- Carries one propeller of a toy quadcopter and the gear wheel that drives it.
- Heights are above the floor, along the shaft's axis.
- Two oil-filled bronze bushes with 2 mm bores, at z 61.3 to 64.3 and 68.7 to 71.7.
- Below them, the plastic wheel's hub: bore 1.8 mm, z 53 to 61.3.
- Above them, the plastic propeller mount: bore 1.8 mm, z 71.95 to 76.2.
- The shaft is pushed down through both bushes into the wheel, and must not scratch them.
- Load: 6.5 mN m of torque and 0.6 N of lift at up to 8,000 rpm, plus knocks on the blades. Neither plastic part may slip.
- Damp rooms and wet grass.
- Needed: 400,000 a year.

A thin journal that must stay smooth and free of rust calls for stainless wire. At 400,000 a year it is cut from the coil and formed in dies to a length of 23.2 mm, without turning.

The journal is 1.96 mm, which gives 0.04 mm of running play in the bushes. Both ends are reduced to 1.85 mm and knurled, with crests at 1.95 mm. That is less than the bushes' 2 mm bores, yet 0.15 mm more than the plastic holes, where the crests bite. A plain press fit of plastic on smooth steel would rely on friction alone.

The ends are pointed by 0.3 mm to find their holes. The steps to the journal are short cones, 0.2 mm long, at the faces of the wheel's hub and the propeller mount.

The torque is no issue: 16 x 6.5 / (π x 1.85³) = 5 MPa in torsion at the thin ends.

The model, in build123d:

```python
"""Rotor shaft. The wheel and the propeller mount (the adapter below) grip its two ends. These are drawn plain, at 1.85 mm: their knurls, with crests at 1.95 mm, are not modelled."""

from build123d import *

HUB_FOOT = 53
HUB_TOP = 61.3
SHAFT_D, SHAFT_TOP = 2, 76.2
KNURL_D = 1.85
BUSH_PROUD = 0.2
RUN = 0.04
END_PLAY = 0.25  # set with a shim when the adapter is pressed on
CROWN_TOP = 71.5
ADAPTER_FOOT = CROWN_TOP + BUSH_PROUD + END_PLAY


def shaft_profile():
    """Radius and z: a journal between two thinner, pointed ends."""
    end, journal, point = KNURL_D / 2, (SHAFT_D - RUN) / 2, 0.3
    return [(0, HUB_FOOT), (end - point, HUB_FOOT), (end, HUB_FOOT + point), (end, HUB_TOP - 0.2), (journal, HUB_TOP), (journal, ADAPTER_FOOT), (end, ADAPTER_FOOT + 0.2),
            (end, SHAFT_TOP - point), (end - point, SHAFT_TOP), (0, SHAFT_TOP)]


with BuildPart() as shaft:
    with BuildSketch(Plane.XZ):
        Polygon(*shaft_profile(), align=None)
    revolve(axis=Axis.Z)

result = shaft.part
```
